One side of the robot's wrist turns on this piece, and a drive shaft runs through its middle. Measure outward from the wrist's side face.

The wrist has a 58 mm bore and six M3 threads on a 65 mm circle. A fork cheek surrounds you from 1 mm, with a 74 mm hole, and a bearing cap begins at 8 mm. The wrist's bearing, 35 × 47 × 7 mm, lies from 9 to 16 mm; its inner ring turns with the wrist.

The shaft spins at up to 3,800 rpm in two bearings of 10 × 22 × 6 mm, at −10.5 to −4.5 mm and at 10 to 16 mm. A 14.5 mm spacer clamps their inner rings together. That clamping force must not pass through the balls. Inside the wrist a gear and its shim begin at −12.5 mm.

The wrist bearing carries up to 350 N. 400 a year.

Three bearings share one axis here, so the piece is turned from C45 steel and its shaft bearing seats are held to H6. Steel keeps the thin seats round: between the outer bearing and the shaft's there are only 6.5 mm of metal.

A 4 mm spigot centres it in the wrist, and a 72 mm flange, 4 mm thick, takes the six screws. The flange clears the cheek's hole by 1 mm all round, and the M3 heads end 1 mm below the cap.

The wrist bearing's inner ring turns under its load, so it is pressed on at 35.01 mm against a 38 mm shoulder. The shaft's outer rings stand still, so their seats are 22.01 mm and let them slide.

The land between those seats is 14.35 mm long, 0.15 mm shorter than the spacer. The inner rings therefore clamp solid while the outer rings keep a little float, and no clamping force reaches the balls.

The model, in CadQuery:

```python
"""Trunnion."""

import cadquery as cq

CLEARANCE = 3.4  # M3
PLAY = 0.04  # taken off every spigot and sliding shaft
SHAFT_PRESS = 0.01
RING_PLAY = 0.01  # a ball bearing is pressed by the ring that turns; its other ring slides
LEAD_IN = 0.5

BEARING_6807 = (35, 47, 7)
BEARING_6900 = (10, 22, 6)
WRIST_BORE = 58
TRUNNION_FLANGE, TRUNNION_NOSE, TRUNNION_END = 72, -10.5, 16
SCREW_PCD, SCREW_COUNT, SCREW_START, SCREW_GRIP = 65, 6, 30, 4


def steps(*rows, inside=False, edge=LEAD_IN):
    """A turned contour through rows of (diameter, from, to), with a lead-in at both ends."""
    contour = [(d / 2, z) for d, start, end in rows for z in (start, end)]
    (r0, z0), (r1, z1), lead = contour[0], contour[-1], edge if inside else -edge
    return [(r0 + lead, z0), (r0, z0 + edge), *contour[1:-1], (r1, z1 - edge), (r1 + lead, z1)]


def blank(outside, inside):
    """Revolves an outer contour and a bore, both listed with rising z."""
    return cq.Workplane("XZ").polyline([*outside, *inside[::-1]]).close().revolve(360, (0, 0), (0, 1))


TRUNNION_SEATS = [(BEARING_6900[1] + RING_PLAY, z, z + BEARING_6900[2]) for z in (TRUNNION_NOSE, TRUNNION_END - BEARING_6900[2])]
TRUNNION_OUTSIDE = steps(
    (32, TRUNNION_NOSE, -4),
    (WRIST_BORE - PLAY, -4, 0),
    (TRUNNION_FLANGE, 0, SCREW_GRIP),
    (38, SCREW_GRIP, TRUNNION_END - BEARING_6807[2]),
    (BEARING_6807[0] + SHAFT_PRESS, TRUNNION_END - BEARING_6807[2], TRUNNION_END),
)
CROSS_SPACER_SPAN, CROSS_FLOAT = (TRUNNION_SEATS[0][2], TRUNNION_SEATS[1][1]), 0.15  # the land is shorter than the spacer, so the outer rings stay free
TRUNNION_LAND = (19, CROSS_SPACER_SPAN[0], CROSS_SPACER_SPAN[1] - CROSS_FLOAT)
TRUNNION_INSIDE = steps(TRUNNION_SEATS[0], TRUNNION_LAND, (TRUNNION_SEATS[1][0], TRUNNION_LAND[2], TRUNNION_END), inside=True)

clearance_holes = (
    cq.Workplane("XY")
    .polarArray(SCREW_PCD / 2, SCREW_START, 360, SCREW_COUNT)
    .circle(CLEARANCE / 2)
    .extrude(SCREW_GRIP)
)

trunnion = blank(TRUNNION_OUTSIDE, TRUNNION_INSIDE).cut(clearance_holes)

result = trunnion
```
